Three wires, 1.2 mm each and lying side by side, leave a small actuator through its end wall. We need the piece that fills the opening above them and keeps a tug on the lead from reaching the solder joints.

Take the middle of the actuator's base as datum, z up. The end wall lies between x -12 and -11. Its opening is 4.6 mm wide and runs from the base up to z 5.5, where the next case section closes it with a flat edge. Inside, the floor is at z 1, begins at x -10.2 and meets the wall beside the opening in a 0.3 mm radius. A circuit board begins at x -9. On each side of the opening a screw boss, of 1.45 mm radius about x -10.7, y ±4.7, rises from the floor with the same 0.3 mm radius at its foot; the two leave 6.4 mm between them there. The wires lie on the floor.

The bay is dry, at -10 to +65 °C. Quantity: 60,000 a year.

The piece has to give way to the wires and still fill the opening, so it is moulded in TPE.

It is a T in plan. The neck, 4.6 mm wide, fills the opening from the top of the wires upward. Behind the wall a flange, 6.2 mm wide and 1.6 mm thick, overlaps the opening by 0.8 mm on each side, so a tug pulls it against the wall. It ends 0.35 mm short of the board. Between the screw bosses it has 0.1 mm to spare on each side; its lower edges touch the radius at their feet by less than 0.1 mm, which the TPE takes up.

The channel for the wires is 0.95 mm high, so each 1.2 mm wire is pinched by 0.25 mm against the floor. That grip is only 0.85 mm long, from the floor's edge to the back of the flange, so the wires are glued in as well.

The top stands at z 5.7. The case section squeezes the neck by 0.2 mm as it closes. A 0.3 mm chamfer under the flange clears the radius at the foot of the wall.

The part in CadQuery (millimetres):

```python
"""Grommet. Fills the notch above the lead; the middle case presses it down, and it pinches the lead on the floor."""

import cadquery as cq

CASE_W = 12
LOWER_SEAM = 5.5
WALL = 1
DRAFT = 0.5
INSIDE_R = 0.3
CORE_D = 1.2
NOTCH_W = 4.6
GROMMET_X, GROMMET_FLANGE_W, GROMMET_FLANGE_T, LEAD_PINCH, GROMMET_SQUEEZE = -10.95, 6.2, 1.6, 0.25, 0.2
END_PLAY = 0.05

top = LOWER_SEAM + GROMMET_SQUEEZE

flange = (
    cq.Workplane("XY", origin=(GROMMET_X + GROMMET_FLANGE_T / 2, 0, WALL))
    .rect(GROMMET_FLANGE_T, GROMMET_FLANGE_W)
    .extrude(top - WALL, taper=DRAFT)
    .faces("<Z")
    .edges("<X")
    .chamfer(INSIDE_R)
)

plug = (
    cq.Workplane("XY", origin=(GROMMET_X + END_PLAY, 0, WALL + CORE_D))
    .rect(2 * WALL, NOTCH_W)
    .extrude(top - WALL - CORE_D, taper=DRAFT)
)

lead = cq.Workplane("XY", origin=(GROMMET_X, 0, WALL)).box(
    CASE_W, 3 * CORE_D + END_PLAY, CORE_D - LEAD_PINCH, centered=(True, True, False)
)

grommet = flange.union(plug).cut(lead)

result = grommet
```
